- Keeps the thrust bearing of a lead-screw motor from moving forward in its aluminium cap.
- Datum: the cap's front face, which this part may not pass.
- Cap: internal thread M30 × 1, 4.5 mm deep, then a 30.2 mm relief down to 6.1 mm.
- Bearing: 28 mm outside, its face 5.6 mm deep. It may be pressed only outside 24 mm diameter, because its shield lies within.
- A 15 mm hexagon nut, 17.3 mm over its corners, turns with the shaft from 1.6 to 5.6 mm deep. It is already in place when this part goes in.
- Load: 265 N forward, 325 N in a jam. At the end of its travel the screw's plastic nut runs against the front face.
- It is tightened from the front, in dry surroundings; 5,000 a year.

The cap offers a thread, so the part is a threaded ring, 5.6 mm long to end flush. It is turned from free-cutting steel, nose and thread in one chucking, so that the nose presses squarely. Medium threadlocker on the ring's thread keeps the motor's vibration from unscrewing it.

The nose is 27.6 mm across. A recess of 24 mm, 0.6 mm deep, keeps it off the shield. Inside the bearing's chamfer that leaves 137 mm² of contact, and a jam of 325 N presses it with 2.4 MPa.

An 18.5 mm bore clears the turning hexagon's corners by 0.6 mm. There is no room for a hexagon outside, so two blind holes of 2.5 mm, 23.4 mm apart, take a face pin spanner. The rest of the front face stays flat for the screw's nut to stop against.

The model, in CadQuery:

```python
"""Bearing retainer. Threaded ring that clamps the front bearing's outer ring; z = 0 is its outer face."""

import cadquery as cq

PILOT_H = 1.6
FRONT_LIP_D = 24
FRONT_BEARING_AT = 4
RETAINER_D, RETAINER_BORE, RETAINER_L = 30, 18.5, FRONT_BEARING_AT + PILOT_H
RETAINER_NOSE_D, RETAINER_NOSE_L, RETAINER_RECESS = 27.6, 1.4, 0.6
PIN_HOLE_D, PIN_HOLE_R, PIN_HOLE_H = 2.5, 11.7, 2.5


def half_section(*points):
    """Radius and height of each corner of a turned piece."""
    return cq.Workplane("XZ").polyline(points).close()


r, bore, nose, step = RETAINER_D / 2, RETAINER_BORE / 2, RETAINER_NOSE_D / 2, RETAINER_L - RETAINER_NOSE_L
recess = FRONT_LIP_D / 2
ring = half_section(
    (bore, 0), (r - 0.6, 0), (r, 0.6), (r, step - 0.6), (r - 0.6, step), (nose, step), (nose, RETAINER_L),
    (recess, RETAINER_L), (recess, RETAINER_L - RETAINER_RECESS), (bore, RETAINER_L - RETAINER_RECESS),
).revolve(360, (0, 0), (0, 1))

# for a face pin spanner
pin_holes = (
    cq.Workplane("XY")
    .polarArray(PIN_HOLE_R, 0, 360, 2)
    .circle(PIN_HOLE_D / 2)
    .extrude(PIN_HOLE_H)
)

result = ring.cut(pin_holes)
```
